This cover closes the battery compartment in the underside of a robot vacuum. Sizes are in mm: x to the right and y forward from the robot's centre, z up from the floor.

1. The recess has corners at (68, 59.7), (68, 117), (59, 123.6), (-60, 123.6), (-83.6, 108.5) and (-83.6, 59.7), rounded by 6 except at the two rear ones. Its ledge is at z 12.8 and begins at y 61.1; the strip behind that is open above the cover.
2. Sit flush with the underside at z 11. The battery hangs on its own screws from z 13 up and puts no load on the cover.
3. Leave free the caster's round pocket of Ø45, centred at (0, 134.5).
4. The chassis has upright walls to hold on to, with top edges at z 26.5. They stand on the recess's edge at (±47, 123.6), (68, 76) and (-83.6, 76). Slots 9 long and 2.75 wide lie inside them, free up to z 35.
5. It opens without tools once the frame behind its rear edge, the roller's guard, is off. The guard ends at y 59.5.
6. 60,000 a year.

The ledge and the flush underside leave 1.8 mm, so this is a flat ABS plate with 0.2 mm of gap round its edge. A round bite of 22.7 mm radius leaves the caster's pocket free.

Four snap arms moulded on the plate hold it, so there are no screws to lose. Each stands 16.7 mm high and hooks a barb of 0.85 mm over a wall's top edge. The long arm keeps the strain low: 1.5 x 1.5 mm thickness x 0.9 mm deflection / 14.2² = 1.0%, which ABS takes many times.

The arms are 8.4 mm wide at the root and taper by 3° on each side. Steel can then reach under the barbs through the plate's plane, so that a mould of two halves without slides does. For this, each arm's outer face leans outward by 0.12 mm (0.5°) from root to barb, which still leaves 0.08 mm to the recess's edge. A face that leaned inward, even by 0.15 mm, would hook that steel as it draws out downward. The pin gate goes on the underside, away from the ledge. With the neighbouring frame off, a finger lifts the free rear edge.

CAD program (build123d, mm):

```python
"""Battery cover. With the guard off, a finger lifts it by its rear edge."""

from build123d import *
from build123d.topology.shape_core import SkipClean

FINE = 0.6
SHUT_OFF = 3  # degrees: the sides of catches and notches, along which the halves of a mould meet
BELLY_Z = 11
CASTER = (0, 134.5)
CASTER_D = 45
HATCH = [(68, 50), (68, 117), (59, 123.6), (-60, 123.6), (-83.6, 108.5), (-83.6, 50)]  # ends at the roller's guard
HATCH_SNAPS = [(47, 123.6, 90), (-47, 123.6, 90), (68, 76, 0), (-83.6, 76, 180)]
GUARD = (-102, 106, -2.5, 59.7)
COVER_TOP = BELLY_Z + 1.8  # inner face of the battery cover and the guard
CATCH_Z = 26.5
SNAP_HALF = 4.2
BARB = (0.85, CATCH_Z + 0.47)


def poly(points, r=0):
    """r rounds all corners; a point's third number rounds that one."""
    with BuildSketch() as outline:
        area = sum(a[0] * b[1] - a[1] * b[0] for a, b in zip(points, [*points[1:], points[0]]))
        Polygon(*(p[:2] for p in (points if area > 0 else points[::-1])), align=None)
        if r:
            fillet(outline.vertices(), r)
        for x, y, radius in (p for p in points if len(p) == 3):
            fillet(outline.vertices().sort_by_distance((x, y))[0], radius)
    return outline.sketch


def rect(x0, x1, y0, y1, r=0):
    return poly([(x0, y0), (x1, y0), (x1, y1), (x0, y1)], r)


def grown(outline, by):
    with BuildSketch() as result:
        add(outline)
        offset(amount=by, kind=Kind.INTERSECTION)
    return result.sketch


def drafted(outline, z0, z1, angle=FINE):
    """The outline carried from z0 to z1. It narrows on the way by the draft angle, or widens if that is negative."""
    solids = []
    for face in outline.faces():
        solid = Solid.extrude(Pos(0, 0, z0) * face, (0, 0, z1 - z0))
        if angle:
            sides = [f for f in solid.faces() if abs(f.normal_at().Z) < 0.5]
            solid = solid.draft(sides, Plane((0, 0, z0), z_dir=(0, 0, z1 - z0)), angle)
        solids.append(solid)
    return solids[0] if len(solids) == 1 else Part(solids)


def spun(profile, at=(0, 0), start=0, arc=360):
    """The profile (radius, z) revolved about an upright axis."""
    return Pos(*at) * Rot(0, 0, start) * Solid.revolve((Plane.XZ * poly(profile)).face(), arc, Axis.Z)


def pad(outline, z0, z1, angle=FINE, on=Plane.XY):
    add(on * drafted(outline, z0, z1, angle))


def cut(*solids):
    with SkipClean():
        add(list(solids), clean=False, mode=Mode.SUBTRACT)


def snap_places(snaps):
    return [Pos(x, y) * Rot(0, 0, way) for x, y, way in snaps]


def hatch_outline(gap, y0=GUARD[3], y1=200):
    return grown(poly(HATCH, 6), -gap) & rect(-100, 100, y0, y1) if gap else poly(HATCH, 6) & rect(-100, 100, y0, y1)


def snap_arms(snaps, z, half=SNAP_HALF):
    """Tapered cantilever catches at the edge of a cover; their barbs rest on walls of the piece above, and each lets go at a pull of about 18 N."""
    # The outer face leans outward by 0.5 degrees, so that the steel under the barb draws out downward
    hook = [(-1.7, z), (-0.2, z), (-0.08, CATCH_Z - 0.06), BARB, (BARB[0], CATCH_Z + 0.8), (-0.6, CATCH_Z + 3), (-1.45, CATCH_Z + 3)]
    arm = (Plane.XZ * drafted(poly(hook), -5, 5, 0)) & drafted(rect(-3, 3, -half, half), z, CATCH_Z + 4, SHUT_OFF)
    add([place * arm for place in snap_places(snaps)])


with BuildPart() as cover:
    pad(hatch_outline(0.2), COVER_TOP, BELLY_Z, 0)
    cut(spun([(0, BELLY_Z), (CASTER_D / 2 + 5.5, BELLY_Z), (CASTER_D / 2 + 0.2, BELLY_Z + 0.9), (CASTER_D / 2 + 0.2, BELLY_Z + 2), (0, BELLY_Z + 2)], CASTER))
    snap_arms(HATCH_SNAPS, COVER_TOP)

result = cover.part
```
